Eight of these joints a year connect a drone's landing leg to its skid. The skid is a 10 mm carbon tube along x, through the origin, and runs on to both sides. The leg is a 16 mm carbon tube along z that comes down to the skid at a right angle, and has a 3.1 mm cross hole along y, 4.85 mm above its lower end. In use the leg leans 18.5 degrees from the vertical. A hard landing puts 125 N straight up on the middle of the skid. The skid must not swivel round the leg, the leg must come out for repair, and there should be no rattle. The joint works in grass and dirt.

Of the 125 N, 119 N runs along the leg and 40 N across it. The leg's end stands on the floor of a socket 20 mm deep, so the bolt doesn't carry the landing. That floor is only about 1 mm thick above the skid tube, which backs it.

The skid never has to come out, so it is bonded into a sleeve 36 mm long with a 10.2 mm bore. The leg does, so it is bolted. One cross bolt in a close 3.1 mm hole stops the skid from swivelling. To remove rattle, the socket's mouth is slit 11 mm deep and 1 mm wide, and two bolts in ears at x = ±13.5 close it on the tube. Below the slit the bore is a closed ring 9 mm deep, where a printed bore of the tube's own 16 mm can jam on the leg or not take it at all. So the bore is 16.2 mm wide; the two bolts take up that play at the mouth.

Two crossing bores with ears and spot faces are printed in one piece in PA12 powder, with the leg's socket upright so that it comes out round. A landing on the skid's tip would lever far harder on the short socket; that remains its weak side.

The model, in build123d:

```python
"""Skid tee. Origin on the skid's axis, which is x; the leg's is z. The skid is bonded in; the leg is bolted through, and clamped at the socket's mouth."""

import math
from build123d import *

M3_CLEAR = 3.4
LEAD_IN = 0.4
BOND = 0.2  # play in a printed socket that is bonded
CLAMP = 0.2  # play in a printed socket that is clamped
M3_FITTED = 3.1  # a cross hole that clocks its tube
ARM_Z = 324
PLATE_GAP = 31
FRAME_T = 2
LOWER_Z = ARM_Z - PLATE_GAP / 2 - FRAME_T  # underside of the drone's lower frame plate, above the ground
LEG_D = 16
LEG_SPLAY = 18.5
LEG_L = 330
LEG_IN = 23.5
SKID_D = 10
FOAM_D = 20
LEG_REACH = (LOWER_Z - FOAM_D / 2) / math.cos(math.radians(LEG_SPLAY))  # plate to skid axis, along the leg
LEG_END = LEG_REACH + LEG_IN - LEG_L  # above the skid's axis
TEE_L, TEE_SLEEVE_D, TEE_SOCKET_D, TEE_H, TEE_GAP, TEE_SLIT_L = 36, 16, 22, 26, 1, 11
TEE_EAR_X, TEE_EAR_Z, TEE_EAR_D, TEE_EAR_W = 13.5, 21.5, 8, 11
TEE_BOLT_Z, TEE_BOSS_W = 11, 20  # the bolt through the leg's foot, which keeps the skid from swivelling
UP = (Align.CENTER, Align.CENTER, Align.MIN)
DOWN = (Align.CENTER, Align.CENTER, Align.MAX)
ALONG_X, ALONG_Y = (0, 90, 0), (90, 0, 0)


def chamfered_way(d, length):
    """What is cut away for a hole along z, about the origin, with a lead-in at both mouths."""
    r, end = d / 2, length / 2
    with BuildPart(mode=Mode.PRIVATE) as way:
        with BuildSketch(Plane.XZ):
            Polygon((0, -end), (r + LEAD_IN, -end), (r, LEAD_IN - end), (r, end - LEAD_IN), (r + LEAD_IN, end), (0, end), align=None)
        revolve(axis=Axis.Z)
    return way.part


ears, socket = [(-TEE_EAR_X, 0, TEE_EAR_Z), (TEE_EAR_X, 0, TEE_EAR_Z)], TEE_SOCKET_D / 2
with BuildPart() as tee:
    Cylinder(TEE_SLEEVE_D / 2, TEE_L, rotation=ALONG_X)
    with BuildSketch(Plane.XZ):
        Polygon((0, -3), (6, -3), (socket, 4), (socket, TEE_H - 0.5), (socket - 0.5, TEE_H), (0, TEE_H), align=None)
    revolve(axis=Axis.Z)
    with BuildSketch(Plane.XZ):
        with Locations((0, TEE_EAR_Z)):
            SlotCenterToCenter(2 * TEE_EAR_X, TEE_EAR_D)
    extrude(amount=TEE_EAR_W / 2, both=True)
    for way in (-1, 1):
        with Locations(*[(x, way * TEE_EAR_W / 2, z) for x, _, z in ears]):
            Cylinder(3.6, 10, rotation=(-90 * way, 0, 0), align=UP, mode=Mode.SUBTRACT)  # spot faces
        with Locations((0, way * TEE_BOSS_W / 2, TEE_BOLT_Z)):
            Cylinder(5.5, 10, rotation=(-90 * way, 0, 0), align=UP, mode=Mode.SUBTRACT)
    add(chamfered_way(SKID_D + BOND, TEE_L), rotation=ALONG_X, mode=Mode.SUBTRACT)
    with Locations((0, 0, LEG_END)):
        Cylinder((LEG_D + CLAMP) / 2, TEE_H, align=UP, mode=Mode.SUBTRACT)
    with Locations((0, 0, TEE_H)):
        Cone(LEG_D / 2, LEG_D / 2 + 0.6, 0.6, align=DOWN, mode=Mode.SUBTRACT)
        Box(2 * TEE_L, TEE_GAP, TEE_SLIT_L, align=DOWN, mode=Mode.SUBTRACT)
    with Locations(*ears):
        Cylinder(M3_CLEAR / 2, TEE_BOSS_W, rotation=ALONG_Y, mode=Mode.SUBTRACT)
    with Locations((0, 0, TEE_BOLT_Z)):
        Cylinder(M3_FITTED / 2, TEE_BOSS_W, rotation=ALONG_Y, mode=Mode.SUBTRACT)

result = tee.part
```
